Dust and splashes must stay out of the round feedback room at the rear of a small servo motor (IP64). The part lies between the rear shield and its cover.

- Both faces are 70 mm square, centred on the shaft axis, with each corner stepped in to 21 mm from the axis in both directions. The inner corner of each step has a radius of 8 mm.
- The room's opening is 55 mm in diameter.
- Four M3 screws stand at 30.5 mm to the sides and 16.5 mm up and down.
- Round each screw lies a steel shim, 6 mm across and 1 mm thick, which sets the gap between the faces.
- Fitters open the joint for repairs.
- Needed: 1,500 a year.

The screws sit close to the edge of the body. A hole round each 6 mm shim would leave strips of only 1.3 mm outside it, which would tear in handling and seal nothing. So the outline passes inside the shims, curving round each with 0.2 mm of clearance. The screws then lie outside the seal, and their holes need no sealing.

The narrowest land, between a shim and the 55 mm opening, is 4 mm. At the middle of each side it is 7.5 mm. In the stepped corners the edge follows the body with a 6 mm radius, which keeps it just inside the body's 8 mm one.

Closed-cell foam 1.5 mm thick is squeezed to the 1 mm gap, a third of its thickness, so it fills small unevenness while the shims take the screws' force. The shape is irregular but flat, and a steel-rule die cuts it in one stroke.

The model, in CadQuery:

```python
"""Small gasket."""

import cadquery as cq

GASKET = 1.5
SHIM = {3: 6, 4: 8, 8: 14}  # DIN 988, outside

side, notch = 70, 21
# inside
tie_at = (30.5, 16.5)
cover_screw = (3, 10)
room = 55

# the gasket passes inside the shims
r, h = SHIM[cover_screw[0]] / 2 + 0.2, side / 2
x, y = tie_at[0] - r, tie_at[1] - r
quarter = [(h, y, 1), (x, y, r), (x, notch, 0), (notch, notch, 6), (notch, h, 1.5)]  # x, y, corner radius
half = [(u, v) for u, v, _ in quarter] + [(-u, v) for u, v, _ in quarter[::-1]]
outline = half + [(-u, -v) for u, v in half]

seal = cq.Workplane("XY").polyline(outline).close().circle(room / 2).extrude(GASKET)

for u, v, bend in quarter:
    if bend:
        seal = (
            seal.edges("|Z")
            .filter(lambda e: abs(abs(e.Center().x) - u) < 1e-3 and abs(abs(e.Center().y) - v) < 1e-3)
            .fillet(bend)
        )

result = seal
```
